The cradle joins the shin of a prosthetic leg to the socket round the limb. Datum: the shin's top, z = 0, on the socket's axis; x to the toe.

- Shin: 88.5 mm wide, x −38.7 to 36.5, corner radii 21 front and 22 rear. It has M4 threads at the sides (x 0) and back (y 0) at z −10.3, and upright ones at (x, y) = (−28.5, ±26), (−32.5, ±11).
- A steel screw head, 24 mm across flats, has its top at x 7.5, z −4.5, and must take the weight. Round it, in a 70.6 mm pocket open at the shin's top, turns a thumbwheel with its top at z −4.3, reached from the front. Ahead of x 24.5 the shin's top is 4.2 mm lower.
- Four soft flaps stand round a 110 mm circle. Each has M3 screws at z 16, in its middle and 40.6 degrees to each side, and a 1.5 mm bead from z 13.6 to 18.7 that takes its pull.
- Limb end: up to 85 mm across, on 6 mm padding.
- Load 720 N down, 48 N m tipping forward.
- Our printers run no filled, soft or high-temperature filament. 50 a year.

Load comes down at one point and tips forward, so floor and rear fixing matter most. I print it in PETG, rim down, with a solid floor.

A 20 mm boss under the floor rests on the screw head: 720 / 314 = 2.3 MPa. The floor above it is 9.9 mm thick. A skirt fits over the shin with 0.3 mm play and alone locates the cradle.

At toe-off the back tries to lift over the boss's front edge. Four upright M4 screws hold it, 48 mm behind that edge on average: 48 N m / (4 × 0.048 m) = 250 N each, or 8.5 MPa under a button head. Their heads lie below the padding. Three radial screws hold the skirt.

The bowl steps from 49 to 43 mm radius, so that a floor pad and a rim pad, both 6 mm thick, meet and leave nothing bare. The flaps' groove is flat on the side that bears and bevelled on the other, so it prints without support; the bowl's floor does need some. The front is cut back to let a thumb reach the wheel.

CAD program (CadQuery, mm):

```python
"""Cradle, built on the socket's axis with z = 0 at the shin's top.

The shin's own x sizes (SHIN_ROWS, STEP_X) and TIE_PAIRS count from the steel screw's axis, 7.5 mm ahead of this origin.
Only the notch takes STEP_X from this origin, and so starts at x 17.
"""

import math
import cadquery as cq

BED_EDGE, LEAD_IN = 0.4, 0.8  # chamfers on the print bed, and where one piece enters another
SHIN_H = 163.8
SHIN_ROWS = [(0, 27.5, -26.7, 30, 17.5, 14.5), (15, 28.2, -27.3, 31.8, 17.8, 15), (40, 29.2, -30, 34.4, 18.2, 16.5), (65, 29.8, -37.3, 36.7, 18.6, 18),
             (90, 29.8, -44, 39, 19, 19.5), (115, 29.5, -46.3, 41.3, 19.5, 21), (145, 29, -46.3, 43.9, 20.5, 22), (SHIN_H, 29, -46.2, 44.25, 21, 22)]
WHEEL_POCKET_D = 70.6  # the thumbwheel's pocket in the shin's top, which the cradle's pilot enters
PILOT_H, STEP_X = 3.9, 17  # the outer shin's rim steps down in front, and takes the cradle's pilot
PIVOT_D, PIVOT_H = 20, 0.6  # a boss rests the cradle on the flat of the screw's head, and keeps the wearer's weight off the wheel
SOCKET_X, CRADLE_R, CRADLE_H, SKIRT_H, SKIRT_SLOPE, SKIRT_EDGE, SKIRT_PLAY = -7.5, 55, 44.7, 22.5, 5, 2.5, 0.3
RIM_H = CRADLE_H - SKIRT_H
BROW_FRONT, BROW_R, BROW_SPAN = 38, 36.5, (-3, 14.5)  # under the flaps the front draws back to the shin, so that a thumb reaches the wheel
NOTCH_W, NOTCH_DEPTH, NOTCH_R = 77, 13, 3
PILOT_PLAY = 0.6  # the skirt alone locates the cradle
PAD_T = 6
BOWL_R, BOWL_FLOOR = 49, 6  # the bowl steps in by the foam's thickness, so that its two pads meet and leave nothing bare
BOWL_FLOOR_R, BOWL_LEDGE = BOWL_R - PAD_T, BOWL_FLOOR + PAD_T
CRADLE_SCREW_DROP, M4_HOLE, M4_HEAD_BORE = 10.3, 4.5, 7.6
CRADLE_SCREW_L, CRADLE_GRIP, INSERT_SINK = 14, 6.5, 0.3  # the screws end clear of the wheel
SHIN_SIDE, SHIN_BACK = SHIN_ROWS[-1][3], SOCKET_X - SHIN_ROWS[-1][2]
SHIN_INSERTS = [(90, SHIN_SIDE - INSERT_SINK), (180, SHIN_BACK - INSERT_SINK), (270, SHIN_SIDE - INSERT_SINK)]  # angle, radius about the socket's axis
CRADLE_SCREWS = [(angle, radius + CRADLE_GRIP) for angle, radius in SHIN_INSERTS]
TIE_PAIRS = [(-36, 26), (-40, 11)]
TIE_GRIP = 3.6
TIE_HEAD_BORE = 8
TIES = [(x, side * y) for x, y in TIE_PAIRS for side in (-1, 1)]
M3_INSERT = (4, 4)
INSERT_EDGE = 0.3
INSERT_ROOM = 1.5
FLAPS, FLAP_SCREW_H = 4, 16
FLAP_T = 3
EAR_ANGLE = 40.6
BEAD_DEPTH, BEAD_SPAN, BEAD_PLAY, RIM_SEAT_D = 1.5, (-2.4, 2.7), 0.1, 5
RIM_PAD_H = RIM_H - BOWL_LEDGE


def radial(angle, radius, z, x=0):
    """A place on an upright cylinder about (x, 0), with its Z pointing outward."""
    c, s = math.cos(math.radians(angle)), math.sin(math.radians(angle))
    return cq.Plane(origin=(x + radius * c, radius * s, z), xDir=(0, 0, -1), normal=(c, s, 0))


def shin_section(front, back, half, front_r, rear_r, grow=0):
    return (
        cq.Sketch()
        .push([((front + back) / 2, 0)])
        .rect(front - back + 2 * grow, 2 * (half + grow))
        .reset()
        .vertices(">X")
        .fillet(front_r + grow)
        .reset()
        .vertices("<X")
        .fillet(rear_r + grow)
        .reset()
    )


FLAP_ANGLES = [360 / FLAPS * k for k in range(FLAPS)]
EAR_ANGLES = (-EAR_ANGLE, 0, EAR_ANGLE)
RIM_ANGLES = [flap + ear for flap in FLAP_ANGLES for ear in EAR_ANGLES]
RIM_INSERT_R = CRADLE_R - BEAD_DEPTH - BEAD_PLAY


def bead_ring(play=0):
    """The flaps' bead all round the cradle: flat above, where it bears, and bevelled below, so that its groove prints without support."""
    low, high = BEAD_SPAN
    inner, outer = CRADLE_R - BEAD_DEPTH - play, CRADLE_R + 0.1
    return (
        cq.Workplane("XZ")
        .polyline([(inner, high), (inner, low + outer - inner - play), (outer, low - play), (outer, high)])
        .close()
        .revolve(360, (0, 0), (0, 1))
    )


def brow_waste():
    """What the cradle's cylinder loses in front."""
    sections = []
    for k in range(9):
        t = k / 8
        front = BROW_FRONT + (CRADLE_R + 0.3 - BROW_FRONT) * t * t * (2 - t * t)
        reach = CRADLE_R + 0.2 + 0.5 * t
        centre = cq.Vector(front - BROW_R, math.sqrt((reach - BROW_R) ** 2 - (front - BROW_R) ** 2), 0)
        blend = centre.normalized() * reach
        sections.append(
            cq.Workplane("XY", origin=(0, 0, BROW_SPAN[0] + (BROW_SPAN[1] - BROW_SPAN[0]) * t))
            .moveTo(front, -centre.y)
            .lineTo(front, centre.y)
            .radiusArc((blend.x, blend.y), -BROW_R)
            .lineTo(blend.x, 60)
            .lineTo(60, 60)
            .lineTo(60, -60)
            .lineTo(blend.x, -60)
            .lineTo(blend.x, -blend.y)
            .radiusArc((front, -centre.y), -BROW_R)
            .close()
            .val()
        )
    waste = cq.Workplane(obj=cq.Solid.makeLoft(sections))
    return waste.faces("<Z").extrude(-SKIRT_H)


waste, seat, groove = brow_waste(), shin_section(*SHIN_ROWS[-1][1:], grow=SKIRT_PLAY), bead_ring(BEAD_PLAY)
hem = cq.Plane(cq.Location((-CRADLE_R, 0, -SKIRT_H), (0, -SKIRT_SLOPE, 0)))

cradle = (
    cq.Workplane("XY", origin=(0, 0, -SKIRT_H))
    .circle(CRADLE_R)
    .extrude(CRADLE_H)
    .cut(cq.Workplane(hem).rect(6 * CRADLE_R, 6 * CRADLE_R).extrude(-CRADLE_R))
)
cradle = cradle.faces("<Z").edges().fillet(SKIRT_EDGE)
cradle = cradle.faces(">Z").edges().chamfer(BED_EDGE)
cradle = cradle.cut(cq.Workplane("XY", origin=(-SOCKET_X, 0, -PILOT_H)).placeSketch(seat).extrude(-SKIRT_H))
hem_face = cradle.faces(cq.selectors.ParallelDirSelector(hem.zDir)).val()
cradle = cradle.newObject(hem_face.innerWires()[0].Edges()).chamfer(LEAD_IN)
cradle = cradle.cut(waste)

# the rim of the outer shin goes in round a pilot, which bears on the screw's head
rim = (
    cq.Workplane("XY", origin=(-SOCKET_X, 0, 0))
    .placeSketch(seat)
    .extrude(-PILOT_H)
    .cut(
        cq.Workplane("YZ", origin=(STEP_X + PILOT_PLAY - SOCKET_X, 0, 0))
        .rect(2 * CRADLE_R, 2 * CRADLE_R)
        .extrude(CRADLE_R)
    )
    .cut(cq.Workplane("XY", origin=(-SOCKET_X, 0, 0)).circle(WHEEL_POCKET_D / 2 - PILOT_PLAY).extrude(-PILOT_H))
)
cradle = cradle.cut(rim)
cradle = cradle.union(cq.Workplane("XY", origin=(-SOCKET_X, 0, -PILOT_H)).circle(PIVOT_D / 2).extrude(-PIVOT_H))

side, top, low, r = NOTCH_W / 2, -PILOT_H, -NOTCH_DEPTH, NOTCH_R
notch = (
    cq.Workplane("YZ", origin=(STEP_X, 0, 0))
    .polyline([(side, top), (-side, top), (-side, low), (-side - 4 * r, low - 2 * r), (side + 4 * r, low - 2 * r), (side, low)])
    .close()
    .extrude(CRADLE_R)
)
notch = notch.edges("|X").edges(">Z").fillet(1)
notch = notch.edges("|X").edges(">>Z[1]").fillet(r)
cradle = cradle.cut(notch)

cradle = cradle.copyWorkplane(cq.Workplane("XY", origin=(0, 0, RIM_H))).cboreHole(
    2 * BOWL_FLOOR_R, 2 * BOWL_R, RIM_PAD_H, RIM_H - BOWL_FLOOR
)
cradle = (
    cradle.copyWorkplane(cq.Workplane("XY", origin=(-SOCKET_X, 0, BOWL_FLOOR)))
    .pushPoints(TIES)
    .cboreHole(M4_HOLE, TIE_HEAD_BORE, BOWL_FLOOR - TIE_GRIP, BOWL_FLOOR + 1)
)
for a, seat_r in CRADLE_SCREWS:
    place = radial(a, seat_r, -CRADLE_SCREW_DROP)
    cradle = cradle.copyWorkplane(cq.Workplane(place)).hole(M4_HOLE, CRADLE_SCREW_L)
    cradle = cradle.cut(cq.Workplane(place).circle(M4_HEAD_BORE / 2).extrude(CRADLE_SCREW_L))

cradle = cradle.cut(groove.translate((0, 0, FLAP_SCREW_H)))
for a in RIM_ANGLES:
    place = radial(a, RIM_INSERT_R, FLAP_SCREW_H)
    cradle = cradle.copyWorkplane(cq.Workplane(place)).cskHole(
        M3_INSERT[0], M3_INSERT[0] + 2 * INSERT_EDGE, 90, M3_INSERT[1] + INSERT_ROOM
    )
    cradle = cradle.cut(cq.Workplane(place).circle(RIM_SEAT_D / 2).extrude(FLAP_T))

result = cradle
```
